- Keeps a battery pack down on its ribs in a sealed hull.
- Datum: the top of the ribs, z = 0, on the pack's centre line; y across.
- Pack: 455 g, 93 mm wide at the bottom, 34.7 mm high, 70 mm long. Five cells lie under four, so the upper corners are free.
- A strip of foam lies on top of the pack: 12 mm wide, 2 mm thick, to be squeezed to 1.35 mm.
- Two screw bosses, top at z = 0, at y = 55 and -55, for 2.9 tapping screws.
- Worst load: knocks in any attitude, upside down too. Allow 7 times the pack's weight, about 30 N away from the ribs.
- Dry, though damp air may get in during assembly.
- 3,000 a year, without a dedicated die.

A pull of 30 N is little for a metal band, and a flat one takes hardly any room beside the cells. The strap is a strip of 304 stainless steel, 12 mm wide and 1 mm thick, bent to a hat.

Its crown lies at z = 36.1, the pack's height plus 1.35 mm of squeezed foam, so the foam takes up the scatter in the pack's height and stops rattling. The legs stand 0.2 mm off the pack's sides and keep it from shifting across. The feet turn outward to the two bosses, each with a 3.2 mm hole.

The crown is the weak place. With 30 N on the foam's 63 mm and no help from the corners, it would bend with 15 x (47 - 16) = 465 N mm on a section of 2 mm³. That is 233 MPa, over the steel's yield of about 205. But the stiff corners take about half of that moment, which leaves some 125 MPa.

Laser cutting and four bends of 1 mm inside radius need no die, and tumbling takes the sharp edges off before the strap goes near the cells.

The part in CadQuery (millimetres):

```python
"""Battery strap."""

import math
import cadquery as cq

CLEAR = 3.2
CELL_D = 18.6
BATTERY_H = CELL_D * (1 + math.sin(math.radians(60)))
STRAP_W, STRAP_T, STRAP_LEG, STRAP_SCREW = 12, 1, 46.7, 55
CUSHION = (2, 1.35)  # foam under the strap: free, squeezed

STRAP_FOOT, STRAP_H = STRAP_SCREW + 4.5, BATTERY_H + CUSHION[1]

half = [
    (STRAP_FOOT, 0),
    (STRAP_FOOT, STRAP_T),
    (STRAP_LEG + STRAP_T, STRAP_T),
    (STRAP_LEG + STRAP_T, STRAP_H + STRAP_T),
]
inside = [(-STRAP_LEG, 0), (-STRAP_LEG, STRAP_H), (STRAP_LEG, STRAP_H), (STRAP_LEG, 0)]

strap = (
    cq.Workplane("YZ")
    .polyline(half + [(-y, z) for y, z in half[::-1]] + inside)
    .close()
    .extrude(STRAP_W / 2, both=True)
)

# bends: inner faces, then outer faces
strap = strap.edges("|X exc (<Y or >Y or <Z or >Z)").fillet(STRAP_T)
strap = strap.edges("(|X and (<Z or >Z)) exc (<Y or >Y)").fillet(2 * STRAP_T)

screws = (
    cq.Workplane("XY", origin=(0, 0, -1))
    .pushPoints([(0, STRAP_SCREW), (0, -STRAP_SCREW)])
    .circle(CLEAR / 2)
    .extrude(3)
)

result = strap.cut(screws)
```
